- Upright guide for a robot's sprung drive wheel. Four per robot guide; two more only steady the plate on top.
- Datum: the rod's foot, heights in mm.
- The foot stands in a 20.03 bore, 14 deep. An M8 × 20 screw comes up through 7 of metal.
- The plate on top has its underside at 196. An M8 × 30 screw comes down through its 10 thickness.
- Springs under that plate must be squeezed 9.5 as it goes on, with these screws.
- Two bronze bushes, bore 20.05, slide on the rod. Under load their middles are at 44 and 94; they press with 1,100 N and 670 N in opposite directions.
- The springs pull the rod with up to 1.5 kN at full travel.
- Dusty indoor floor, constant small strokes.
- 2,400 a year.

Bronze on steel needs a hard, smooth surface, and shafting is sold that way: hardened outside, ground to h6, with a soft core. I only cut it to 196 mm, chamfer the ends by 1 mm and tap the core, so no grinding or heat treatment is left to do.

Bending does not decide the diameter. Even if the plate on top gave no sideways support, the rod would see 670 N × 50 mm = 34 N m at the lower bush. On 20 mm that is 34,000 / 785 = 43 MPa. The bushes set the 20 mm.

Both ends have an M8 thread 23 mm deep. At the top this matters for assembly: the 30 mm screw reaches 20 mm past the plate, so it catches well before the 9.5 mm of spring squeeze begins, and then pulls the plate down. Both ends are alike, so the rod cannot go in upside down, and the steadying posts use the same piece.

CAD program (FreeCAD, mm):

```python
"""Suspension rod."""

import FreeCAD as App
import Part
from FreeCAD import Vector

SOCKET_Z = 36
CROWN_Z = 216
ROD_D = 20
ROD_THREAD = 23
BUMP = 10
BUFFER_T = 6
CAP_Z = CROWN_Z + BUMP + BUFFER_T
PITCH = {3: 0.5, 4: 0.7, 5: 0.8, 6: 1, 8: 1.25}
DOWN = Vector(0, 0, -1)
ROD_L = CAP_Z - SOCKET_Z


def holes(body, places, d, depth):
    """Plain holes, each down its place's z."""
    for p in places:
        drill = Part.makeCylinder(d / 2, depth, p.Base, p.Rotation.multVec(DOWN))
        body = body.cut(drill)
    return body


def tapped(body, places, d, depth):
    """Blind threads, drilled three pitches deeper."""
    body = holes(body, places, d, depth)
    return holes(body, places, d - PITCH[d], depth + 3 * PITCH[d])


rod = Part.makeCylinder(ROD_D / 2, ROD_L)
rod = rod.makeChamfer(1, [e for e in rod.Edges if isinstance(e.Curve, Part.Circle)])

top = App.Placement(Vector(0, 0, ROD_L), App.Rotation())
bottom = App.Placement(Vector(0, 0, 0), App.Rotation(Vector(1, 0, 0), 180))
rod = tapped(rod, [top, bottom], 8, ROD_THREAD)

result = rod
Part.show(result)
```
